Behind the upright plate that carries a laser gantry's vertical slide, a bar on top of the carriage must brace the plate and reach out to the rear to hold the end of a cable chain. With Y to the rear from the centre of the carriage's top face, the plate's rear face is at Y = -102, and its two M8 screws, 15 and 45 mm above the carriage, reach 18.5 mm into the bar; M5 screws rise 8 mm out of the carriage at Y = ±85, and a 40 mm wide chain hanger is bolted up under the bar with M5 at Y = 124 and 148. A jammed slide can pull the two M8 with 2.2 kN in all, neighbours leave 17 mm on each side of the centre line and 250 mm to the rear, and one is needed for each of 100 gantries a year.

Standard 30 x 60 grooved profile, set on edge, already has most of what this job needs. Its two core bores are 30 mm apart and come to lie at 15 and 45 mm, exactly behind the plate's screws. I only tap them M8, 21 mm deep at the front end. With 18.5 mm of engagement, more than twice the diameter, 1.1 kN on each is a light load.

The groove along the underside takes M5 slot nuts for the carriage's screws and for the chain hanger, so no cross hole is drilled and the hanger can be shifted to suit the chain. Standing 60 mm high, the bar is stiff against the tipping of the plate, and its 30 mm width fits between the neighbours.

The two M5 at Y = ±85 can't hold the bar to the carriage alone. The M8 pull it along its groove, where only the friction under the slot nuts' clamp resists: with some 6 kN of clamp each and a friction coefficient of 0.15 that is 1.8 kN, 0.4 kN short of the 2.2 kN. So I have asked the carriage's designer for two more M5 at Y = ±45, in 5.5 mm holes and rising 8 mm like the first two. Four hold 4 x 6 x 0.15 = 3.6 kN, 1.4 kN more than the pull. The groove is open over the bar's whole length and takes the two added slot nuts without further work.

The work is a saw cut at each end, two threads and clear anodising. The bar is 319 mm long and ends at Y = 217, 61 mm behind the hanger.

CAD program (CadQuery, mm):

```python
"""Support bar. The origin is at the bar's mid-height, 30 mm above the centre of the carriage's top face; Y points to the rear and Z up."""

import cadquery as cq

BOTH = (-1, 1)
PITCH = {3: 0.5, 4: 0.7, 5: 0.8, 6: 1, 8: 1.25, 16: 1.5, 20: 1.5}

X_WIDE = 204
BAR_CELL = 30
BAR_REAR = 217
BAR_LIP = 3
BAR_THREAD = 21


def mirrored(half):
    return half + [(-u, v) for u, v in reversed(half)]


def grooved_bar(front, length, cell, lip, inner, deep, core):
    """A T-slot profile of two square cells, one above the other, with six grooves that open 6.2 wide."""
    half = cell / 2
    groove = mirrored([(3.1, half + 1), (3.1, half - lip), (inner / 2, half - lip), (inner / 2, half - deep + 2.5), (inner / 2 - 2.5, half - deep)])
    body = front.rect(cell, 2 * cell).extrude(-length).edges("|Y").fillet(2)
    cutter = front.polyline(groove).close().extrude(-length)
    for end in BOTH:
        for turn in (90, -90, 90 - 90 * end):
            body = body.cut(cutter.rotate((0, 0, 0), (0, 1, 0), turn).translate((0, 0, end * half)))
    return body.copyWorkplane(front).pushPoints([(0, -half), (0, half)]).hole(core)


front = cq.Workplane("XZ", origin=(0, -X_WIDE / 2, 0))

bar = grooved_bar(front, X_WIDE / 2 + BAR_REAR, BAR_CELL, BAR_LIP, 13, 9.2, 8 - PITCH[8])

# Threads at the major diameter
bar = bar.copyWorkplane(front).rarray(1, BAR_CELL, 1, 2).hole(8, BAR_THREAD)

result = bar
```
